On top of a round floor robot, a black trim ring must close the step between the white side panels and a black collar. Heights are from the floor, x and y from the body's axis, with y rearward. The panels' inner edge has a radius of 213 mm and lies 482 mm high. It runs 96° each way from the front, then 17 mm straight back, toed in by 6°. There the ledges of two black rear flanks carry the ring's slope on, and the ring must not touch them. Six screw bosses for 2.9 mm screws end at 484.5 mm, at (±64, −158.5), (±163, −54) and (±168, 42). The collar's foot, 164 to 180 mm in radius, stands on the ring and shares these screws. The collar has a finger grip in each side, open below from x = ±152 outward and from y = −46 to 34, which the ring must close. Panel seams at 63.8° each side should appear to run on. 4,000 a year; moulds must open one way.

This is a visible cover with little load, since the screws clamp the collar through it onto the bosses. Black ABS, moulded, 2.5 mm thick, does that.

The inner part is flat from radius 164 to 186 mm, so the collar's foot has a level seat. From there the ring slopes down 6 mm to radius 212.5. It ends 0.5 mm short of the white edge and 1 mm below it, so small errors in height don't show as a proud rim. Each end has a straight tail of 16.6 mm that follows the panels and leaves a gap of 0.4 mm to the flank's ledge.

A plate on each side, 26 by 108 mm, reaches inward to x = 149 mm. It closes the grip's hollow from below and carries two of the screw holes. All six holes are 3.3 mm.

Grooves 0.6 mm deep carry the panel seams across the ring. Everything faces up or down, so the mould opens along the axis without slides.

The model, in CadQuery:

```python
"""Shoulder."""

from math import cos, radians, sin
import cadquery as cq

WALL, THIN = 3, 2.5
CLEAR = 3.3
SHELL_Z1 = 482
LIP_R = 213
SEAM, SEAM_GAP = 63.8, 0.5  # degrees
TOE = 6
STRAIGHT = 17
LEDGE_R = 186
LEDGE_Z = 487
SHOULDER_R = 164
GRIP_X = 152
GRIP_SCREWS = [(163, -54), (168, 42)]


def polar(r, angle):
    return (r * sin(radians(angle)), -r * cos(radians(angle)))


def both(spots):
    """The spots and their mirror images on the right side."""
    return [(s * x, y) for x, y in spots for s in (1, -1)]


COLLAR_SCREWS = both([polar(171, 22), *GRIP_SCREWS])


def upright(section, angle):
    """A section (r, z) drawn on the upright plane at an angle round the body."""
    plane = cq.Plane((0, 0, 0), xDir=(*polar(1, angle), 0), normal=(*polar(1, angle - 90), 0))
    return cq.Workplane(plane).polyline(section).close()


def round_shell(section, start, end):
    """A section (r, z) turned round the body from one angle to another."""
    return upright(section, start).revolve(end - start, (0, 0, 0), (0, 1, 0))


def grip_ears(x0, y0, z):
    """Plates that reach back past the grips' rear screws."""
    x1, y1 = GRIP_SCREWS[1][0] + 7, GRIP_SCREWS[1][1] + 6
    return (
        cq.Workplane("XY", origin=(0, 0, z))
        .pushPoints(both([((x0 + x1) / 2, (y0 + y1) / 2)]))
        .rect(x1 - x0, y1 - y0)
        .extrude(THIN)
        .edges("|Z")
        .fillet(2)
    )


section = [
    (LEDGE_R, LEDGE_Z - THIN),
    (LIP_R - 0.5, SHELL_Z1 - 1 - THIN),
    (LIP_R - 0.5, SHELL_Z1 - 1),
    (LEDGE_R, LEDGE_Z),
    (SHOULDER_R, LEDGE_Z),
    (SHOULDER_R, LEDGE_Z - THIN),
]
tail = upright(section, 90 + TOE).extrude(-(STRAIGHT - 0.4))
shoulder = (
    round_shell(section, -90 - TOE, 90 + TOE)
    .union(tail)
    .union(tail.mirror("YZ"))
    .union(grip_ears(GRIP_X - WALL, GRIP_SCREWS[0][1] - 6, LEDGE_Z - THIN))  # the grips' floors
)

skin = [(r, z + THIN - 0.6) for r, z in section]  # the panels' seams run on as grooves
for s in (1, -1):
    shoulder = shoulder.cut(round_shell(skin, s * SEAM - SEAM_GAP / 2, s * SEAM + SEAM_GAP / 2))

screws = (
    cq.Workplane("XY", origin=(0, 0, LEDGE_Z))
    .pushPoints(COLLAR_SCREWS)
    .circle(CLEAR / 2)
    .extrude(-THIN)
)

result = shoulder.cut(screws)
```
